Please design the lining of a wheel arch in the end of a mobile machine. It closes the edge of the arch behind the skin, so that the tyre doesn't throw grit and wet compound into the chassis there.

The skin's opening is an arc of 145 mm radius, centred 85 mm above the ground in line with the wheel's steering axis. The skin's inner face lies 145 mm outward of that axis. Below, the liner passes a floor plate that lies 88 to 113 mm above the ground, with a slot 294 mm wide. Upright plates stand on the floor plate, 147.5 mm to each side of the axis.

The whole wheel unit turns about the vertical axis and needs a free radius of 139 mm. It is up to 205 mm high from 105 to 120 mm out, and 180 mm beyond. Its gear, 183 mm across with its shield, lies 226 to 248 mm above the ground. There is no load beyond thrown grit and a knock from a boot. Sixty a year.

A band of sheet that follows the opening does the job: 2 mm S235, laser cut flat and rolled to 145 mm inside, so its inner face runs on from the skin's edge. Outside it measures 294 mm at its feet, which fills the floor plate's slot at the plate's underside. At the plate's top the arch has already drawn in by 2.7 mm a side, which leaves 3.2 mm to the uprights. Both feet run down to 88 mm, past the floor plate's edge, where they can be welded from below.

A full vault would hit the gear, because its crown at 230 mm lies within the gear's height. So only the first 40 mm behind the skin is a complete arch. It ends 105 mm from the steering axis, clear of the gear's 91.5 mm radius. Where it overlaps the wheel unit's sweep, it passes at least 12 mm above.

Behind that band the sheet is cut back along the 139 mm radius, which leaves two low side pieces that reach 165 mm in from the skin. The cut is made in the flat blank, so rolling is the only forming step. Powder coating protects it from wet compound.

CAD program (FreeCAD, mm):

```python
"""Arch liner. Rolled to the arch, and down over the floor plate's edge; behind its front band it is cut away for the wheel unit's swing.
The ground is z = 0, the steering axis stands at x = 5, y = -290, and the skin lies toward -y."""

import math
import FreeCAD as App
import Part
from FreeCAD import Vector

HALF_L = 438
SKIN = 3
SKIRT_Z = 88
ARCH_X, ARCH_R, ARCH_TOP = 5, 145, 230
LINER_T, LINER_DEEP, LINER_BAND, SWING_R = 2, 165, 40, 139
WHEELS = {"near": (ARCH_X, -290, 0, 0), "rear": (-236, 250, 180, 0), "front": (236, 250, 180, 180)}  # x, y, turn of the fork, side of the steering motor

y, foot = SKIN - HALF_L, math.sqrt(ARCH_R ** 2 - (SKIRT_Z - ARCH_TOP + ARCH_R) ** 2)
axis_z = ARCH_TOP - ARCH_R


def radial(x, y, z, scale):
    """A point given from the arch's axis, moved out along its radius."""
    return Vector(ARCH_X + scale * x, y, axis_z + scale * z)


# The arch's full depth, with its feet cut square to the sheet
outer = (ARCH_R + LINER_T) / ARCH_R
rise = SKIRT_Z - axis_z
in_right, in_top, in_left = [radial(x, y, z, 1) for x, z in ((foot, rise), (0, ARCH_R), (-foot, rise))]
out_right, out_top, out_left = [radial(x, y, z, outer) for x, z in ((foot, rise), (0, ARCH_R), (-foot, rise))]
profile = Part.Wire([
    Part.Arc(in_right, in_top, in_left).toShape(),
    Part.LineSegment(in_left, out_left).toShape(),
    Part.Arc(out_left, out_top, out_right).toShape(),
    Part.LineSegment(out_right, in_right).toShape(),
])
vault = Part.Face(profile).extrude(Vector(0, LINER_DEEP, 0))

# The swing's outline on the arch's inner face, cut square through the sheet: wedges from the arch's axis, lofted along y
STEP, REACH = 5, 4
wheel_y = WHEELS["near"][1]
sections = []
for i in range((LINER_DEEP - LINER_BAND) // STEP + 2):
    section_y = y + LINER_BAND + i * STEP
    half = math.sqrt(SWING_R ** 2 - (section_y - wheel_y) ** 2)
    height = math.sqrt(ARCH_R ** 2 - half ** 2)
    apex = Vector(ARCH_X, section_y, axis_z)
    right = radial(half, section_y, height, REACH)
    left = radial(-half, section_y, height, REACH)
    sections.append(Part.makePolygon([apex, right, left, apex]))
swing = Part.makeLoft(sections, True, False)

liner = vault.cut(swing)

result = liner
Part.show(result)
```
